- This is the port side wall of an underwater vehicle's upper frame. It ties two decks together and guards what lies between.
- Datum: y aft from the bow, z up from the vehicle's underside; inner face at x 425.
- Decks, both 20 thick with tenons 5 proud and 40 long, 51 at the root: undersides at z 295 (tenons at y 232, 445, 700, 870, 1,120) and z 620 (y 245, 415, 1,090).
- Two aluminium beam lugs, 40 wide and 20 high, enter 6 deep at z 620, y 485 and 885.
- The sled's side plate ends at z 280, directly below.
- Lamp, sonar and stern brackets screw on with M6; decks, beams and top rail with M8.
- M6 places: lamp y 80, z 758 and 818; sonar y 54 and 106, z 740 and 776; stern y 1,200, z 395 and 430.
- M8 places: lower deck z 305, y 190, 275, 360, 530, 615, 785, 955, 1,175; upper deck z 630, y 160, 330, 780, 1,005, 1,175; beams z 630, in the middle of each lug; rail y 26, z 816.
- A thruster jet, 180 across, leaves downward at 30° to the plate, centred at y 635, z 423. Another, as wide, leaves level at 45° to the plate, at z 470, y 543.
- In a lift it may carry half of a 140 kg sled, tripled by shock. The sled hangs from the lower deck at y 230 and 1,130.
- Sea water, knocks against a ship. It should weigh nothing in water.
- One a year.

"Weigh nothing in water" points to polyethylene, which also takes knocks without denting or corroding. I rout it from 20 mm HDPE sheet.

The lift load is within its strength. Half the sled at three times its weight is 2.1 kN, on two lugs bearing 40 × 5.2 each behind the lead-in: 5.0 MPa, well under HDPE's yield of about 25. Bending is the harder test. Half of that load, 1.03 kN, pulls at y 1,130, 70 ahead of the middle of the 40 wide strip aft of the long window. That is 72 N·m on 20 × 40² / 6 = 5,330 mm³, or 13.5 MPa, and with 1.3 of plain tension about 15: it holds by a factor of 1.7.

A long window from z 332 to 605 lets the level jet out whole. The canted jet spans 180 / sin 30° = 360 in height, z 243 to 603, so its lower part still meets the sill. It also falls 20 / tan 30° = 35 on its way through the plate, so all that arrives below z 367 is stopped by the sill or the lower deck: about a third of the jet. Count on only two thirds of that thruster's lift. Opening the window further down would cut into the lower deck's joint. Four smaller windows and a triangular eye open the upper part.

Decks and beams sit in blind mortises 6 deep with a lead-in, so the plate pushes on from the side and finds its own height. The screws, in plain holes, set it fore and aft. The two foremost corners are rounded to 50, so that a knock doesn't land on a sharp corner.

The part in build123d (millimetres):

```python
"""Core side, port.

x runs aft from the bow (the brief's y) and y up from the vehicle's underside (the brief's z).
z runs outboard from the inner face, which is the brief's x 425.
The starboard plate is made first, with its inner face at z 20, and then mirrored.
"""

from build123d import *

LENGTH = 1220
HEIGHT = 850
SLED_H = 280
SIDE_T, PLATE_T = 20, 20
KNEE_Z = 625
CORE_RAKE = 85
BOW_R = 50
SLOPE_Y, SLOPE_DROP = 950, 65
WINDOW_R = 14
CORE_WINDOWS = [[(210, 657), (430, 657), (430, 795), (210, 795)], [(470, 657), (690, 657), (690, 795), (470, 795)], [(770, 657), (950, 657), (950, 795), (770, 795)],
                [(1000, 657), (1180, 657), (1180, 740), (1000, 780)], [(135, 332), (1180, 332), (1180, 605), (72, 605)]]
LOWER_Z = 295
UPPER_Z = 620
SLED_BEAM_Z = 255
LOWER_TOP, UPPER_TOP, SLED_BEAM_TOP = (z + PLATE_T for z in (LOWER_Z, UPPER_Z, SLED_BEAM_Z))
LOWER_SCREW_Y, UPPER_SCREW_Y = [190, 275, 360, 530, 615, 785, 955, 1175], [160, 330, 780, 1005, 1175]
LOWER_TENON_Y, UPPER_TENON_Y = [232, 445, 700, 870, 1120], [245, 415, 1090]
TENON_L = 40
TENON_ROOT_R = 5.5
MORTISE = 6
MORTISE_R = 3.5
MORTISE_PLAY = 0.4
LEAD_IN = 0.8
SIDE_EYE = [(674, 814), (754, 814), (714, 842)]
RAIL_AT = (26, 816)
BEAM_W = 40
BEAM_Y = [485, 885]
GUSSET_Y = 1200
GUSSET_UP = [80, 115]
BOW_Y, BOW_SCREW = 80, 26  # the line of the lamp and sonar brackets; the post's four holes are used only in the starboard plate, and are spare here
GUARD_Z = 788
GUARD_SCREW = 30
SONAR_COLLAR_Z = [730, 766]
POST_CLAMP_Z = [660, 826]
CLEAR = {3: 3.4, 4: 4.5, 5: 5.5, 6: 6.6, 8: 9, 10: 11}
DOWN = (Align.CENTER, Align.CENTER, Align.MAX)
SIDES = (1, -1)  # for holes in pairs, either side of a line
CUT = Mode.SUBTRACT


def on_face(points, z):
    return [Pos(x, y, z) for x, y in points]


def drill(holes, d, depth):
    with Locations(*holes):
        Cylinder(d / 2, depth, align=DOWN, mode=CUT)


def rounded(points, radius):
    with BuildSketch() as outline:
        Polygon(*points, align=None)
        fillet(outline.vertices(), radius)
    return outline.sketch


def mortises(places, z, length=TENON_L + 2 * TENON_ROOT_R, thick=PLATE_T):
    """Blind pockets with a lead-in, in a side plate's inner face, for a plate whose underside lies at z."""
    size = (length + 2 * MORTISE_R, thick + MORTISE_PLAY, MORTISE_R, 0)
    with BuildPart() as pocket:
        extrude(room(size), -MORTISE)
        extrude(room(size, LEAD_IN), -LEAD_IN, taper=45)
    with Locations(*on_face([(y, z + thick / 2) for y in places], SIDE_T)):
        add(pocket.part, mode=CUT)


def make_starboard_core_side():
    with BuildPart() as side:
        with BuildSketch() as outline:
            Polygon((CORE_RAKE, SLED_H), (LENGTH, SLED_H), (LENGTH, HEIGHT - SLOPE_DROP), (SLOPE_Y, HEIGHT), (0, HEIGHT), (0, KNEE_Z), align=None)
            fillet(outline.vertices().group_by(Axis.X)[0], BOW_R)
            for window in CORE_WINDOWS:
                add(rounded(window, WINDOW_R), mode=CUT)
            add(rounded(SIDE_EYE, 5.5), mode=CUT)
        extrude(amount=SIDE_T)
        mortises(LOWER_TENON_Y, LOWER_Z)
        mortises(UPPER_TENON_Y, UPPER_Z)
        mortises(BEAM_Y, UPPER_Z, BEAM_W)
        decks = [(y, LOWER_Z + PLATE_T / 2) for y in LOWER_SCREW_Y] + [(y, UPPER_Z + PLATE_T / 2) for y in UPPER_SCREW_Y + BEAM_Y]
        drill(on_face(decks + [RAIL_AT], SIDE_T), CLEAR[8], SIDE_T)
        clamps = [(BOW_Y + s * BOW_SCREW, z + PLATE_T / 2) for s in SIDES for z in SONAR_COLLAR_Z + POST_CLAMP_Z]
        fittings = [(BOW_Y, GUARD_Z + s * GUARD_SCREW) for s in SIDES] + [(GUSSET_Y, LOWER_TOP + up) for up in GUSSET_UP]
        drill(on_face(clamps + fittings, SIDE_T), CLEAR[6], SIDE_T)
    return side.part


def room(size, grow=0, z=0):
    width, length, corner, middle = size
    with BuildSketch(Plane.XY.offset(z)) as outline:
        with Locations((middle, 0)):
            RectangleRounded(width + 2 * grow, length + 2 * grow, corner + grow)
    return outline.sketch


starboard = make_starboard_core_side()

with BuildPart() as side:
    mirror(starboard, Plane.XY.offset(SIDE_T / 2))

result = side.part
```
